Between the copper and the iron of a servo motor's stator something must hold off a 325 V supply at winding temperatures up to 155 °C. Each slot is 82 mm long and 9.9 deep, 4.56 wide under the tooth tips and 8.05 at the bottom, where the corners are R1.5. It opens to the bore through a mouth 2 mm wide, by which the coil is drawn in. A separate wedge, a channel of 0.35 mm PPSU, comes in with the coil; it closes the mouth from inside and laps the insulation on both sides of it. Beyond each end of the iron the coil heads begin after 3.2 mm. Every bit of space taken is lost to copper. Varnish fixes everything afterwards. The yearly need is 54,000.

Insulation that takes little room points to thin sheet that follows the slot wall. I use 0.25 mm PPSU, which bears 155 °C, cut from the roll and creased four times to the slot's section, with 0.03 mm left round it for varnish.

Its two lips turn in under the tooth tips and stop at the edges of the 2 mm mouth. They cover the corners where wire would otherwise touch iron, and leave the way open for the coil. At 88 mm it stands 3 mm out of each end, which gives a surface path from copper to core and still stops short of the coil heads. It has no folded cuffs; the varnish fixes it.

The model, in build123d:

```python
"""Slot liner. Creased PPSU sheet, whose lips turn in under the tips of the teeth as far as the slot's mouth."""

from math import cos, radians, tan
from build123d import *

SHEET_T, SHEETS = 0.5, 164  # stacked to height under the press, to the nearest sheet
IRON_L = SHEETS * SHEET_T
SLOTS = 18
TOOTH_W = 4.4
SLOT_ANGLE = 360 / SLOTS
SLOT_MOUTH, SLOT_TOP, SLOT_BOTTOM, SLOT_R = 2, 25.6, 35.5, 1.5
VARNISH = 0.03
LINER_T, LINER_OUT = 0.25, 3  # it stands out of both ends of the iron, without cuffs
LINER_L = IRON_L + 2 * LINER_OUT


def rounded_polygon(corners):
    """An outline from (x, y, radius) corners, anticlockwise."""
    with BuildSketch() as outline:
        Polygon(*[corner[:2] for corner in corners], align=None)
        for x, y, radius in corners:
            if radius:
                fillet(outline.vertices().sort_by_distance((x, y))[0], radius)
    return outline.sketch


def slot_half_width(x, inset=0):
    half = radians(SLOT_ANGLE / 2)
    return x * tan(half) - (TOOTH_W / 2 + inset) / cos(half)


def slot_corners(inset=0, fold=0):
    """A slot on the X axis between two parallel teeth; fold rounds the corners under their tips."""
    top, bottom, radius = SLOT_TOP + inset, SLOT_BOTTOM - inset, SLOT_R - inset
    narrow, wide = slot_half_width(top, inset), slot_half_width(bottom, inset)
    return [(top, -narrow, fold), (bottom, -wide, radius), (bottom, wide, radius), (top, narrow, fold)]


def folded_paper(inset, thickness):
    """The section of PPSU sheet that follows the slot all round, before the mouth is cut out."""
    with BuildSketch() as paper:
        add(rounded_polygon(slot_corners(inset, 2 * thickness)))
        add(rounded_polygon(slot_corners(inset + thickness, thickness)), mode=Mode.SUBTRACT)
    return paper.sketch


with BuildPart() as liner:
    with BuildSketch():
        add(folded_paper(VARNISH, LINER_T))
        with Locations((SLOT_TOP, 0)):
            Rectangle(SLOT_MOUTH, SLOT_MOUTH, mode=Mode.SUBTRACT)
    extrude(amount=LINER_L)

result = liner.part
```
